Inside a moulded plastic hand lever, this insert carries the hand's force to the switch shaft. From the shaft's axis, the lever has a hub 34 mm in diameter and 16 mm thick, a shank 22 × 13 mm out to 75 mm, and a grip that ends at 152 mm; plastic must cover the insert's edges. The shaft end is a plastic cross, 21 mm over the tips with 7 mm arms, round a square core 15 mm across flats set at 45°, with 1.5 mm radii where the arms meet the core. One pair of arms points along the lever. It has to slip on by hand even when damp has swollen the shaft. A shove of 180 N may act 137 mm out, and 30,000 are needed a year.

The shove makes 24.7 Nm at the shaft. A flat blank of 4 mm S355 carries it, pierced and blanked in two stations and zinc plated.

A 30 mm disc surrounds the cross and leaves 2 mm of plastic at the hub's edge. Its hole has 0.1 mm of play all round, so the lever goes on by hand. Beyond the arm tips, (30 − 21.2)/2 = 4.4 mm of steel remains, just over one thickness, which the punch needs.

The arm is 16 mm wide, 3 mm inside each edge of the shank. Where it leaves the disc, 180 N × 124 mm on a 4 × 16 mm section gives 131 MPa, against a yield of 355. It runs out to 117 mm, well into the grip, so plastic alone spans only the last 20 mm to the load.

CAD program (build123d, mm):

```python
"""Lever core."""

from build123d import *

SHAFT_D = 21
ARM = 7
CROSS_CORE = 15
CROSS_ROOT = 1.5
CORE_T = 4
CORE_W = 16
CORE_D = 30
CORE_L = 117
HUB_PLAY = 0.1  # all round the shaft's cross, so that the lever goes on by hand when the polyamide is damp


def block(w, h, r=0, places=((0, 0),)):
    with BuildSketch() as s, Locations(*places):
        RectangleRounded(w, h, r) if r else Rectangle(w, h)
    return s.sketch


def cross(play=0, arm=ARM, relief=0):
    """The section of the shaft's end, grown by play all round. The lever's hole has four equal arms, so arm and relief keep their defaults here."""
    with BuildSketch() as s:
        Rectangle(2 * SHAFT_D, arm + 2 * play)
        Rectangle(ARM + 2 * play, 2 * SHAFT_D)
        Rectangle(CROSS_CORE + 2 * (play - relief), CROSS_CORE + 2 * (play - relief), rotation=45)
        fillet([v for v in s.vertices() if Vector(v).length < SHAFT_D], CROSS_ROOT)
        Circle(SHAFT_D / 2 + play - relief, mode=Mode.INTERSECT)
    return s.sketch


def core_plan():
    with BuildSketch() as s:
        Circle(CORE_D / 2)
        add(block(CORE_L, CORE_W, CORE_T / 2, [(CORE_L / 2, 0)]))
    return s.sketch


with BuildPart() as p:
    extrude(core_plan(), CORE_T / 2, both=True)
    extrude(cross(HUB_PLAY), CORE_T, both=True, mode=Mode.SUBTRACT)

result = p.part
```
